At the inner end of each quadcopter arm, two 0.5 mm metal skins lie 4.5 mm apart, and this filler must stop them from being crushed together. Distances run from the aircraft's centre: the skins start at 36 mm with a half-width of 7 mm, are 9.5 mm from 41 to 53 mm, and narrow to 8.3 mm at 62 mm and then slowly to 7 mm at 149 mm. Two M3 screws clamp the arm at 47 mm, 5 mm either side of its middle, and a 1.5 mm upright rib enters the middle from the inner end as far as 55 mm, then bears on the upper skin from 55 to 63 mm. A fall puts 55 N upwards on the arm at 177 mm. Beyond the filler a soft, light core takes over. Eighty are needed a year, for dry indoor use.

The rib's edge presses hard on a small area. Taken about the root screws, the fall gives 55 x 130 / 16 = about 450 N at the end of the rib's seat. Even spread over the whole 8 x 1.5 mm contact, that is 37 MPa. Light wood crushes across the grain at a few megapascals. Phenolic laminate withstands it, stays light and bonds well.

The block runs from 36 to 68 mm, so the hard filling continues 5 mm past the rib's bearing before the soft core begins. Its end there is square, for a simple butt joint.

Thickness is 4.5 mm and the sides follow the skins, so both skins are supported to their edges. A 1.75 mm slit with a round end at 55.5 mm takes the rib and its adhesive. The two screw holes are 3.4 mm and leave about 2.4 mm of wall beside the slit. The profile is flat, so a router cuts it from sheet.

The model, in build123d:

```python
"""Root block."""

from build123d import *

MOTOR_R = 170
ARM_T = 5.5
SKIN_T = 0.5
BLOCK_END = 68
CORE_T = ARM_T - 2 * SKIN_T
ARM_ROOT, ARM_TIP = 36, 188.5
ARM_SIDE = [(ARM_ROOT, 7, 2), (41, 9.5, 8), (53, 9.5, 20), (62, 8.3, 30), (149, 7, 30), (172, 19, 12), (183.5, 16.5, 7)]  # r, s, corner radius
ARM_TIP_ROUND = 30
ROOT_SCREWS = [(47, 5), (47, -5)]
MOTOR_SCREW_S = 8  # M3 at 16 mm, the usual pattern of 22 mm stators
MOTOR_SCREWS = [(MOTOR_R, MOTOR_SCREW_S), (MOTOR_R, -MOTOR_SCREW_S)]
CLIP_RELIEF_D = 7
TIE_HOLE_R, TIE_HOLE_S, TIE_HOLE_D = 180, 9, 3.5
TIE_HOLES = [(TIE_HOLE_R, TIE_HOLE_S), (TIE_HOLE_R, -TIE_HOLE_S)]
SLIT_W = 1.75
ARM_SLIT_END = 55.5
SLEEVE_HOLE_D = 5
M3_CLEAR = 3.4


def outline(corners, plane=Plane.XY):
    """A polygon of (x, y, corner radius)."""
    with BuildSketch(plane) as sketch:
        with BuildLine():
            Polyline(*[c[:2] for c in corners], close=True)
        make_face()
        for x, y, radius in corners:
            if radius:
                fillet(sketch.vertices().sort_by_distance((x, y, 0))[0], radius)
    return sketch.sketch


def arm_outline():
    return outline([(r, -s, c) for r, s, c in ARM_SIDE] + [(ARM_TIP, 0, ARM_TIP_ROUND)] + ARM_SIDE[::-1])


def arm_plan(motor_hole_d):
    with BuildSketch() as plan:
        add(arm_outline())
        with Locations((ARM_ROOT, 0)):
            SlotOverall(2 * (ARM_SLIT_END - ARM_ROOT), SLIT_W, mode=Mode.SUBTRACT)
        for places, d in ((ROOT_SCREWS, M3_CLEAR), (MOTOR_SCREWS, motor_hole_d), ([(MOTOR_R, 0)], CLIP_RELIEF_D), (TIE_HOLES, TIE_HOLE_D)):
            with Locations(*places):
                Circle(d / 2, mode=Mode.SUBTRACT)
    return plan.sketch


keep = Keep.BOTTOM

with BuildPart() as filling:
    extrude(arm_plan(SLEEVE_HOLE_D), CORE_T, dir=(0, 0, -1))
    split(bisect_by=Plane.YZ.offset(BLOCK_END), keep=keep)

result = filling.part
```
